Two upright side members carry the radio tray ahead of a model helicopter's engine, and hold the cooling duct between them. Take the lower rear bolt to the main frame as datum, with distances forward and up in mm. A second M3 bolt to the frame is at (0, 60). The duct is screwed on at (35, 22) and (69, 22), and the tray at (105, 5) and (203, 5), all M3. The right-hand one also carries the throttle servo, upright, with its 40 x 20 mm case centred on (64, 63) and its screws 48 mm apart in height and 10 mm in width. On that side the carburettor's throttle arm, 14 mm long, turns about (35, -2) and points forward; its ball passes through the plane of the side member to meet the servo's link. Tray and radio weigh about 0.35 kg, centred 173 mm forward. The canopy's nose rests about 0.12 kg more on the tray's peg, 231 mm forward, and the machine pulls three times its weight. Fuel and vibration reach everything. We make 1,000 a year.

Every joint lies in one plane, so the part is a flat plate, routed from 2 mm 6061-T6 and anodised against fuel and wear.

Its outline follows the load: a tall rear part round the frame bolts and the servo, then an arm 18 mm deep running forward to the tray. A notch in the lower edge, up to 14 mm above the datum, leaves the throttle arm's ball free to swing. Each plate carries 0.35 x 3 x 9.81 / 2 = 5.2 N of tray and radio, and 0.12 x 3 x 9.81 / 2 = 1.8 N of canopy. About 68 and 126 mm of lever remain at the tray's rear screw, and the arm sees (5.2 x 68 + 1.8 x 126) / (2 x 18² / 6) = 5.4 MPa. Strength is ample; the depth leaves at least 6 mm of metal beside the screw holes and keeps the arm stiff.

The servo's window is 20.8 x 40.8 mm, 0.4 mm clear all round, so the case hangs on its mounting screws and does not touch the plate. Only the right plate needs the window, but both have it. One cut-out then serves either side, and a dealer stocks one spare.

The model, in CadQuery:

```python
"""Front frame. x runs aft and y up, from an origin on the rotor mast's axis; the datum, the lower rear bolt, lies at (-77, 146)."""

import math
import cadquery as cq

CLEAR = {2: 2.2, 3: 3.2, 4: 4.3}
MODULE = 1.5
BELL_TEETH = 15
FIRST_TEETH = 34
PINION_TEETH = 12
MAIN_TEETH = 50
LAY_Y = 7  # the tail drive passes beside the mast
LAY_X = -math.sqrt((MODULE * (PINION_TEETH + MAIN_TEETH) / 2) ** 2 - LAY_Y**2)
CRANK_X = LAY_X - math.sqrt((MODULE * (BELL_TEETH + FIRST_TEETH) / 2) ** 2 - LAY_Y**2)
DUCT_SCREWS = (-30, -64)
DUCT_SCREW_Z = 168
PLATE = 2
FRONT_SCREWS, TRAY_SCREWS, TRAY_SCREW_Z = [(-77, 146), (-77, 206)], (-280, -182), 151
FRONT_FRAME = [(-68, 138, 3), (-68, 215, 3), (-112, 215, 10), (-126, 241, 4), (-155, 241, 4), (-155, 184, 8), (-180, 159, 10), (-290, 159, 4), (-290, 141, 4),
               (-140, 141, 5), (-134, 160, 5), (-100, 160, 5), (-90, 138, 4)]
SERVO_SIZE = (40, 20)
SERVO_HOLES = (48, 10)
SERVO_OFFSET = 10
THROTTLE_SERVO = (-141, 199)


def plate(corners):
    """A routed plate through corners (x, y, radius)."""
    sheet = cq.Workplane("XY").polyline([(x, y) for x, y, _ in corners]).close().extrude(PLATE)
    for x, y, radius in corners:
        sheet = sheet.edges(cq.selectors.NearestToPointSelector((x, y, PLATE / 2))).fillet(radius)
    return sheet


# The screw holes and the window for an upright servo
servo = cq.Workplane("XY").center(THROTTLE_SERVO[0], THROTTLE_SERVO[1] + SERVO_OFFSET)
holes = servo.rarray(SERVO_HOLES[1], SERVO_HOLES[0], 2, 2).circle(CLEAR[3] / 2).extrude(PLATE)
window = servo.rect(SERVO_SIZE[1] + 0.8, SERVO_SIZE[0] + 0.8).extrude(PLATE).edges("|Z").fillet(1.7)

screws = [*FRONT_SCREWS, *((CRANK_X + x, DUCT_SCREW_Z) for x in DUCT_SCREWS), *((x, TRAY_SCREW_Z) for x in TRAY_SCREWS)]
screw_holes = cq.Workplane("XY").pushPoints(screws).circle(CLEAR[3] / 2).extrude(PLATE)

result = plate(FRONT_FRAME).cut(holes).cut(window).cut(screw_holes)
```
